A treat hopper's lid turns on one pin, and owners will lean on it when it stands open. Measured from the middle, the lid's tongue fills 22 mm to each side and has a 2.2 mm hole. Two plastic lugs of the head stand from 22.45 to 26 mm on each side, with holes of 1.98 mm. The lid opens 100° and then bears on a stop 11.4 mm from the pin; 20 N near its edge, 120 mm out, loads the pin with about 210 N. The pin must not creep out, and the lid is wiped with a damp cloth. One a robot, 10,000 a year.

The holes fix a diameter of 2 mm, so strength has to come from the steel. Each lug takes about 105 N. With up to 2.2 mm between the middle of the lug and the tongue's edge, the bending stress reaches about 300 MPa, close to what soft wire stands. I head the pin from 23MnB4 wire and harden it, then plate it against damp.

It is 52 mm long, so it ends flush with the far lug. A head 3.4 mm across and 0.9 mm high stops it at the near lug, and a knurl just under the head bites into that lug and keeps the pin from turning or creeping out. A smooth shank alone is only 0.02 mm wider than the lugs' holes, and plastic relaxes, so it could creep out. The knurl is straight, with 20 ridges, 2.1 mm over the crests, which bite 0.06 mm deep. It runs from 0.5 to 3 mm under the head, so it stays within the 3.55 mm of the near lug and clear of the tongue. It is rolled before the pin is hardened. The other end is chamfered to find its way through the tongue into the far hole.

The part in CadQuery (millimetres):

```python
"""Hinge pin. Its head bears on z = 0, and a straight knurl under it bites into the near lug"""

import cadquery as cq

HINGE_PIN = 2
HINGE_PIN_L = 52
KNURL_D, KNURL_Z, RIDGES = 2.1, (0.5, 3), 20  # over the crests; its two ends, within the lug


def pin_section(d, length, head, high):
    """The half section of a chamfered pin whose head bears on z = 0."""
    return [(0, -high), (head / 2 - high / 4, -high), (head / 2, -high * 0.75), (head / 2, 0), (d / 2, 0), (d / 2, length - 0.4), (d / 2 - 0.3, length), (0, length)]


HINGE_PIN_SECTION = pin_section(HINGE_PIN, HINGE_PIN_L, 3.4, 0.9)


def turned(*corners):
    """A round part from its half section (radius, z)."""
    return cq.Workplane("XZ").polyline(corners).close().revolve(360, (0, 0, 0), (0, 1, 0))


pin = turned(*HINGE_PIN_SECTION)
knurl = (
    cq.Workplane("XY")
    .workplane(offset=KNURL_Z[0])
    .polarArray(KNURL_D / 2 - 0.1, 0, 360, RIDGES)
    .polygon(4, 0.2)  # a square whose outer corner is the crest
    .extrude(KNURL_Z[1] - KNURL_Z[0])
)

result = pin.union(knurl)
```
